- Carries the ball joint of a levelling rod beside a robot's wrist.
- Datum: outer face of the wrist's lug; distances outward along the pin.
- Lug: 20 mm thick, with a 20 mm H7 bore right through and a face 57 mm across.
- Ball joint: 20 mm bore, ball faces at 18.5 and 43.5 mm, so its centre is at 31 mm. Its housing is 50 mm across, starts at 22 mm and must not rub.
- Both ends can be reached for an M10 screw and washer, clamping with 6 kN.
- Load: 1 kN across the pin at the ball's centre, reversing.
- Indoor air.
- 300 a year.

The rod pulls 31 mm away from the lug, so it tries to tilt the pin with 31 N·m. A 54 mm flange drawn against the lug by 6 kN, spread evenly round the 20 mm bore, resists 6 kN × (27² + 10²) / (4 × 27) mm = 46 N·m before one edge lifts. That is 1.5 times the load's moment, so the bore doesn't have to take the rocking.

From the flange, 12 mm thick, a 28 mm collar runs out to 18.5 mm and stops the ball. The flange's own face stays 10 mm clear of the joint's housing.

Both seats are 19.96 mm for a sliding fit. The inner spigot ends 2 mm short of the lug's back and the outer one 0.5 mm short of the ball's face, so the washers clamp the parts and not the pin. Each end has an M10 thread 18 mm deep.

At the collar, 1 kN × 12.5 mm gives 16 MPa. C45 bar is turned from both ends and zinc plated, with its fits masked.

The part in FreeCAD (millimetres):

```python
"""Lug pin."""

import FreeCAD as App
import Part
from FreeCAD import Vector

ROD_DEPTH = 113
FIT = 0.04  # play of a pilot or pin in its H7 seat, taken off the shaft
LEAD_IN = 0.5
PITCH = {3: 0.5, 4: 0.7, 5: 0.8, 6: 1, 8: 1.25, 10: 1.5, 12: 1.75, 14: 2, 16: 2}
TAP_DRILL = {3: 2.5, 4: 3.3, 5: 4.2, 6: 5, 8: 6.8, 10: 8.5, 12: 10.2, 14: 12, 16: 14}

EYE_BORE = 20
BALL_W = 25
BALL_FACES = (ROD_DEPTH - BALL_W / 2, ROD_DEPTH + BALL_W / 2)
WRIST_LUG = (62, 82)
END_THREAD = 18  # depth of the M10 in the end of each pin


def shaft_end(d, z, way):
    """Two corners of a chamfered shaft end at z, in rising order; way is 1 at the top."""
    return [(d / 2 - LEAD_IN, z), (d / 2, z - way * LEAD_IN)][::-way]


def end_thread(z, way):
    """Cutters for the blind thread in the end at z, with its pilot below it; way is 1 at the top."""
    d = 10
    start, inward = Vector(0, 0, z + 2 * way), Vector(0, 0, -way)
    return [
        Part.makeCylinder(d / 2, END_THREAD + 2, start, inward),
        Part.makeCylinder(TAP_DRILL[d] / 2, END_THREAD + 2 + 2 * PITCH[d], start, inward),
    ]


LUG_PIN_FLANGE = (54, 12)
LUG_PIN_ENDS = (WRIST_LUG[0] + 2 - WRIST_LUG[1], BALL_FACES[1] - 0.5 - WRIST_LUG[1])
LUG_PIN_COLLAR = (28, BALL_FACES[0] - WRIST_LUG[1])


def lug_pin_section():
    d, (low, high) = EYE_BORE - FIT, LUG_PIN_ENDS
    (flange, thickness), (collar, length) = LUG_PIN_FLANGE, LUG_PIN_COLLAR
    return [(0, low), *shaft_end(d, low, -1), (d / 2, 0), *shaft_end(flange, 0, -1), *shaft_end(flange, thickness, 1), (collar / 2, thickness),
            *shaft_end(collar, length, 1), (d / 2, length), *shaft_end(d, high, 1), (0, high)]


profile = [Vector(x, 0, z) for x, z in lug_pin_section()]
section = Part.Face(Part.makePolygon(profile + profile[:1]))
part = section.revolve(Vector(0, 0, 0), Vector(0, 0, 1), 360)

for cutter in end_thread(LUG_PIN_ENDS[0], -1) + end_thread(LUG_PIN_ENDS[1], 1):
    part = part.cut(cutter)

result = part
Part.show(result)
```
